- Hangs a depth camera under a 3 mm steel shelf, looking level and forward through a window.
- Datum: the shelf's underside, at the plane of the camera's back.
- Shelf: two M3 threads, 18 mm behind that plane and 20 mm to each side of the centre line. On the centre line, the tips of two other M3 screws may stand out, 11 and 19 mm behind the plane.
- Camera: 90 wide, 25 high, 25 deep, 72 g. Two M3 threads in its back at mid-height, 45 mm apart; this line must be 21 mm below the shelf.
- A battery slides past 41 mm below the shelf; nothing may hang lower.
- Dry, 200 a year, some jolts from door sills.

A plain angle places the camera: a foot under the shelf, and a leg against the camera's back. At 72 g the load hardly counts, so 2 mm mild steel is chosen to keep the view steady and to bend cleanly. It is laser cut, bent once and zinc plated.

The leg reaches 31 mm down, which leaves 10 mm of metal below the camera's screw line and 10 mm of air above the battery. The part is 61 mm wide, 8 mm beyond each camera screw. The foot runs back 28 mm, past its two fixing screws.

Two extra 4.5 mm holes on the centre line clear the tips of the screws from above. Without them a proud tip would hold the foot off the shelf and tilt the camera.

CAD program (OpenSCAD, mm):

```openscad
// Camera bracket. Hangs under the shelf; the camera stands against its face at x = 0.

$fn = 96;
eps = 0.01;

SIDES = [1, -1];  // left, right
CLEAR_3 = 3.4;  // clearance holes, ISO 273 medium
CLEAR_4 = 4.5;
WINDOW_Z = 213;
CASTOR_H = 70;
FLOOR_T = 6;
POST_L = 158;
FLOOR_TOP = CASTOR_H + FLOOR_T;
SHELF_Z = FLOOR_TOP + POST_L;
CLIFF_X = 228;
CLIFF_SCREW_XS = [-15, -23];
SHEET_T = 2;
CAMERA_X = 224;
CAMERA_SCREW_Y = 22.5;
CAMERA_FOOT = 28;
CAMERA_SCREWS = [for (side = SIDES) [CAMERA_X - 18, side * 20]];

drop = SHELF_Z - WINDOW_Z;

function arc(centre, r, from, to, steps = $fn / 4) =
    [for (i = [0:steps])
        let (a = from + (to - from) * i / steps)
        centre + r * [cos(a), sin(a)]];

// The section of a sheet bent down at the origin, with the given inner radius.
module folded(foot, height, thickness, radius) {
    outer = radius + thickness;
    centre = [-outer, -outer];
    polygon(concat(
        [[-foot, 0]],
        arc(centre, outer, 90, 0),
        [[0, -height], [-thickness, -height]],
        arc(centre, radius, 0, 90),
        [[-foot, -thickness]]
    ));
}

// Cutters for holes of diameter d through a sheet that lies just below z = 0.
module drill_through(d, points) {
    for (p = points)
        translate([p[0], p[1], -SHEET_T - eps])
            cylinder(d = d, h = SHEET_T + 2 * eps);
}

module bracket() {
    difference() {
        rotate([90, 0, 0])
            linear_extrude(2 * (CAMERA_SCREW_Y + 8), center = true)
                folded(CAMERA_FOOT, drop + 10, SHEET_T, SHEET_T);
        drill_through(CLEAR_3, [for (p = CAMERA_SCREWS) [p[0] - CAMERA_X, p[1]]]);
        drill_through(CLEAR_4, [for (x = CLIFF_SCREW_XS) [CLIFF_X + x - CAMERA_X, 0]]);  // clear of the tips of the shelf's two other screws, on the centre line
        rotate([90, 0, 90])
            drill_through(CLEAR_3, [for (side = SIDES) [side * CAMERA_SCREW_Y, -drop]]);
    }
}

bracket();
```
